Behind the cabinet's plastic front there's a hatch held by four magnets, and behind the hatch a screwed guard. Both need something to hold on to. That's this part; 40 a year, indoors.

It stands 4 mm behind the shells, on their 6.5° slope, from x −182 at height 701 to x −118 at height 135 (x from the arm's axis, height from the floor). Above, it fixes to the arm plate, top face at 700, two M5 threads at x −122, y ±80. Below, it fixes to a tab, top face at 135, two M5 screws at x −106, y ±40.

Measured down the slope from its upper edge, the Ø10 magnets land at 24.5 and 264.5, y ±92. The guard takes M3 screws at 31.5 and 277.5, y ±50. Through the hatch a hand with a hex key must reach inside: 140 × 210 mm clear at least. The cabinet's front is flat only within ±112 mm at the foot and ±147 mm at the top.

The magnets settle the material: plain steel. It carries hardly any load, so 1.5 mm DC01 will do, laser cut and zinc plated, with one flange bent at each end. The upper flange runs back about 70 mm on to the arm plate, the lower about 20 mm on to the tab. The two bends set the 6.5° slope.

The window is 156 × 230 mm. Its sides stand at y ±78, so the magnets at ±92 still land on full metal, with 9 mm between magnet and edge. The guard's M3 clinch nuts sit in 4.2 mm holes just above and below the window, so the guard comes off from the front with nothing to hold behind.

The sides follow the cabinet: 276 mm wide at the top and 216 mm at the foot. That keeps the plate out of the shells' round corners, by 9 mm at the top and about 4 mm at the foot. A straight plate of the upper width would run into them lower down.

The model, in build123d:

```python
"""Front plate. Stands behind the front shells, and holds the guard and the hatch's magnets."""

from math import copysign, cos, radians, sin, tan
from typing import NamedTuple
from build123d import *

class Holes(NamedTuple):
    """Like holes that start on a plane and run against its normal."""

    on: Plane
    spots: list
    d: float
    depth: float
    kind: str = "drill"  # drill, ream, tap (blind) or tap through
    sink: tuple = ()  # (diameter, depth) of a counterbore; depth 0 is a countersink
    fine: float = 0  # pitch, if the thread is not coarse


def both(*spots):
    """The spots and their mirror images across the x axis."""
    return [(x, side * y) for x, y in spots for side in (1, -1)]


def slope(angle):
    return tan(radians(angle))


def front(x):
    """Looks toward -x; spots are (z, y)."""
    return Plane((x, 0, 0), (0, 0, 1), (-1, 0, 0))


PITCH = {2: 0.4, 3: 0.5, 4: 0.7, 5: 0.8, 6: 1, 8: 1.25, 10: 1.5, 12: 1.75, 16: 2}
CLEAR = {2: 2.4, 3: 3.4, 4: 4.5, 5: 5.5, 6: 6.6, 8: 9, 10: 11}  # ISO 273 medium
CLINCH = {3: (4.2, 6.3, 1.5), 4: (5.4, 7.9, 2)}  # self-clinching nuts: hole, body, height
PLATE_Z = 700
BODY_Z = 726
BODY_FRONT = -192
LEAN_FRONT = 6.5
SHELL_T = 3
MAGNET_H = 6
MAGNET_SEAT = 2
TAB_T = 8
TAB_SCREWS = (both((-106, 40)), both((484, 40)))
CHASSIS_Z = 112
CHASSIS_T = 15
FLOOR_Z = CHASSIS_Z + CHASSIS_T
FRONT_PLATE_T, FRONT_PLATE_HALF, FRONT_PLATE_SCREWS, FRONT_WINDOW = 1.5, (108, 138), both((-122, 80)), (-295, -65, 78)
GUARD_SCREWS = both((-303, 50), (-57, 50))
ADD = Mode.ADD
CUT = Mode.SUBTRACT


def outline(points, corner=0):
    """A face through (x, y) points; (x, y, r) is reached by an arc, clockwise if r is positive."""
    with BuildSketch() as sketch:
        with BuildLine():
            for a, b in zip(points, [*points[1:], points[0]]):
                RadiusArc(a[:2], b[:2], b[2]) if len(b) > 2 else Line(a[:2], b[:2])
        make_face()
        for point, radius in zip(points, corner if isinstance(corner, (list, tuple)) else [corner] * len(points)):
            if radius:
                fillet(sketch.vertices().sort_by_distance((*point[:2], 0))[0], radius)
    return sketch.sketch


def plate(x0, x1, half, corner=0):
    return outline([(x0, -half), (x1, -half), (x1, half), (x0, half)], corner)


def prism(sketch, z0, z1, on=Plane.XY, mode=ADD):
    extrude(on.offset(z0) * sketch, z1 - z0, on.z_dir, mode=mode)


def disc(d, z0, z1, spots=((0, 0),), on=Plane.XY, mode=ADD):
    low, high = sorted((z0, z1))
    add([Solid.make_cylinder(d / 2, high - low, Plane(on.from_local_coords((x, y, low)), on.x_dir, on.z_dir)) for x, y in spots], mode=mode)


def turned(profile, spots=((0, 0),), on=Plane.XY, mode=ADD):
    """Revolves (radius, z) points about the plane's normal."""
    body = Solid.revolve((Plane.XZ * outline(profile)).face(), 360, Axis.Z)
    add([on * Pos(x, y) * body for x, y in spots], mode=mode)


def core_hole(holes):
    """Diameter and depth of the drill under a thread."""
    pitch = holes.fine or PITCH[holes.d]
    return round((holes.d - pitch) * 10 + 0.01) / 10, holes.depth + 2 * pitch * (holes.kind == "tap")


def drill(*sets):
    for h in sets:
        r, lift = h.d / 2, 0.01
        profile = [(0, lift), (r, lift)]
        if h.sink and h.sink[1] == 0:
            profile = [(0, 0), (h.sink[0] / 2, 0), (r, r - h.sink[0] / 2)]
        elif h.sink:
            profile = [(0, 4), (h.sink[0] / 2, 4), (h.sink[0] / 2, -h.sink[1]), (r, -h.sink[1])]
        profile.append((r, -h.depth))
        if h.kind == "tap":
            d, depth = core_hole(h)
            profile += [(d / 2, -h.depth), (d / 2, -depth)]
        turned([*profile, (0, profile[-1][1])], h.spots, h.on, CUT)


def leaning(origin, normal, lean):
    """A wall that looks along the level direction `normal` and tips its face up by `lean`."""
    out, up = Vector(normal), Vector(0, 0, 1)
    return Plane(origin, up * cos(radians(lean)) - out * sin(radians(lean)), out * cos(radians(lean)) + up * sin(radians(lean)))


def bent(path, thickness, radius, half):
    """Sheet that follows an (x, z) path, lies to its left, and is `half` wide to each side."""
    points = [Vector(*p) for p in path]
    ways = [(b - a).normalized() for a, b in zip(points, points[1:])]
    lefts = [Vector(-w.Y, w.X) for w in ways]
    mitres = [lefts[0], *((a + b) / (1 + a.dot(b)) for a, b in zip(lefts, lefts[1:])), lefts[-1]]
    turns = [0, *(copysign(1, a.cross(b).Z) for a, b in zip(ways, ways[1:])), 0]
    other = [p + m * thickness for p, m in zip(points, mitres)]
    corners = [t and radius + thickness * (t > 0) for t in turns] + [t and radius + thickness * (t < 0) for t in turns[::-1]]
    prism(outline([(p.X, p.Y) for p in points + other[::-1]], corners), -half, half, Plane.XZ)


FRONT_WALL = leaning((BODY_FRONT, 0, BODY_Z), (-1, 0, 0), -LEAN_FRONT)  # on these walls x runs up
FRONT_FACE = FRONT_WALL.offset(MAGNET_SEAT - MAGNET_H - SHELL_T)
GUARD_NUTS = Holes(FRONT_FACE, GUARD_SCREWS, CLINCH[3][0], FRONT_PLATE_T)

wall, low, high = FRONT_FACE, FLOOR_Z + TAB_T, PLATE_Z + FRONT_PLATE_T
at = lambda z: (wall.origin.X + (wall.origin.Z - z) * slope(LEAN_FRONT), z)
with BuildPart() as part:
    bent([(FRONT_PLATE_SCREWS[0][0] + 10, high), at(high), at(low), (TAB_SCREWS[0][0][0] + 9, low)], FRONT_PLATE_T, FRONT_PLATE_T, FRONT_PLATE_HALF[1])
    for side in (-1, 1):  # narrower toward the foot, as the cabinet is
        notch = [(low - 1, FRONT_PLATE_HALF[0]), (low + 30, FRONT_PLATE_HALF[0]), (high - 30, FRONT_PLATE_HALF[1]), (low - 1, FRONT_PLATE_HALF[1])]
        prism(outline([(z, side * y) for z, y in notch]), 0, 300, front(0), CUT)
    prism(plate(*FRONT_WINDOW, 12), -5, 5, wall, CUT)
    disc(CLEAR[5], low - 1, low + 5, TAB_SCREWS[0], mode=CUT)
    disc(CLEAR[5], PLATE_Z - 1, high + 1, FRONT_PLATE_SCREWS, mode=CUT)
    drill(GUARD_NUTS)

result = part.part
```
